This wall closes one end of a jar tray, and the tray is carried by it. Two go into each tray, 40,000 a year. Take the datum at the bottom edge, mid-length, on the inner face.

The front and rear walls are 8 mm thick and 84.5 mm high, with outer faces 130 mm to either side. Each meets this wall with six fingers, 6.5 mm high, at heights 6.5–13, 19.5–26 and so on up to 71.5–78 mm, reaching 8 mm outward from the inner face. A 4 mm floor has its underside at 5 mm and reaches 3.5 mm past the inner face, with up to 0.5 mm of shift; its seat must not show outside.

One hand lifts here with 40 N, using four fingers, 70 mm across. Loose glass jars may stand 1.5 mm behind the wall, but they can slide away. The tray lives in a kitchen and is wiped clean.

Half of what the tray carries ends up in this wall, so the handle comes first. A round-ended slot, 82 × 16 mm, takes four fingers and leaves a 12 mm bar above it. With 40 N at the middle, the bar sees 820 N·mm, or about 4.4 MPa. Laminated bamboo with its grain along the wall carries that easily.

The wall is 8 mm thick to match its neighbours' fingers. Six sockets at each end leave seven fingers, including the lowest, which bears up under the long wall's first finger during a lift.

A groove 4.3 mm high and 4 mm deep takes the floor and stops 2.5 mm short of each end, out of sight.

Slot and groove are routed flat, then the sockets are cut on edge. The slot is rounded to 1 mm on both faces. The rim's inner edge is rounded only between the long walls, so the corner joints stay tight.

The model, in FreeCAD:

```python
"""End wall."""

import math

import FreeCAD as App
import Part
from FreeCAD import Vector

WIDTH = 260
WALL = 8
FINGER, FINGERS = 6.5, 13
HEIGHT = FINGERS * FINGER
EASE = 1  # radius on the edges that a hand meets
HANDLE_LENGTH, HANDLE_HEIGHT, HANDLE_BAR = 82, 16, 12
HANDLE_Z = HEIGHT - HANDLE_BAR - HANDLE_HEIGHT / 2
END_SOCKETS = [(i + 0.5) * FINGER for i in range(1, FINGERS, 2)]
FLOOR = 4
FLOOR_Z = 5
GROOVE, GROOVE_DEPTH, GROOVE_STOP = FLOOR + 0.3, 4, 2.5
GROOVE_Z = FLOOR_Z + GROOVE / 2


def slot(length, width, y, depth):
    """A round-ended slot along x, centred on x = 0, from z = 0 up."""
    r = width / 2
    x = length / 2 - r
    a, b = Vector(-x, y - r, 0), Vector(x, y - r, 0)
    c, d = Vector(x, y + r, 0), Vector(-x, y + r, 0)
    outline = Part.Wire(
        [
            Part.LineSegment(a, b).toShape(),
            Part.Arc(b, Vector(x + r, y, 0), c).toShape(),
            Part.LineSegment(c, d).toShape(),
            Part.Arc(d, Vector(-x - r, y, 0), a).toShape(),
        ]
    )
    return Part.Face(outline).extrude(Vector(0, 0, depth))


def joint_cuts(length, sockets):
    """A wall's push-fit finger sockets and floor groove. A wall lies on its inner face, its top toward +y."""
    groove = slot(length - 2 * GROOVE_STOP, GROOVE, GROOVE_Z, GROOVE_DEPTH)
    return groove.multiFuse(
        [
            Part.makeBox(
                2 * WALL,
                FINGER,
                WALL,
                Vector(side * length / 2 - WALL, y - FINGER / 2, 0),
            )
            for side in (-1, 1)
            for y in sockets
        ]
    )


wall = Part.makeBox(WIDTH, HEIGHT, WALL, Vector(-WIDTH / 2, 0, 0))
# All edges but those around the inner face
wall = wall.makeFillet(EASE, [e for e in wall.Edges if e.BoundBox.ZMax > WALL / 2])

# Handle slot, eased on both faces
handle = slot(HANDLE_LENGTH, HANDLE_HEIGHT, HANDLE_Z, WALL)
wall = wall.cut(handle)
handle_edges = [
    e
    for e in wall.Edges
    if e.BoundBox.ZLength < WALL / 2
    and abs(e.CenterOfMass.x) < HANDLE_LENGTH
    and abs(e.CenterOfMass.y - HANDLE_Z) < HANDLE_HEIGHT
]
wall = wall.makeFillet(EASE, handle_edges)

# The rim's inner edge is eased between the long walls only
rim_x = WIDTH / 2 - WALL
rim_start = Vector(-rim_x, HEIGHT - EASE, 0)
rim_corner = Vector(-rim_x, HEIGHT, 0)
rim_end = Vector(-rim_x, HEIGHT, EASE)
rim_mid = Vector(
    -rim_x,
    HEIGHT - EASE + EASE * math.sqrt(0.5),
    EASE - EASE * math.sqrt(0.5),
)
rim_outline = Part.Wire(
    [
        Part.LineSegment(rim_start, rim_corner).toShape(),
        Part.LineSegment(rim_corner, rim_end).toShape(),
        Part.Arc(rim_end, rim_mid, rim_start).toShape(),
    ]
)
rim = Part.Face(rim_outline).extrude(Vector(2 * rim_x, 0, 0))

result = wall.cut(rim).cut(joint_cuts(WIDTH, END_SOCKETS)).removeSplitter()
Part.show(result)
```
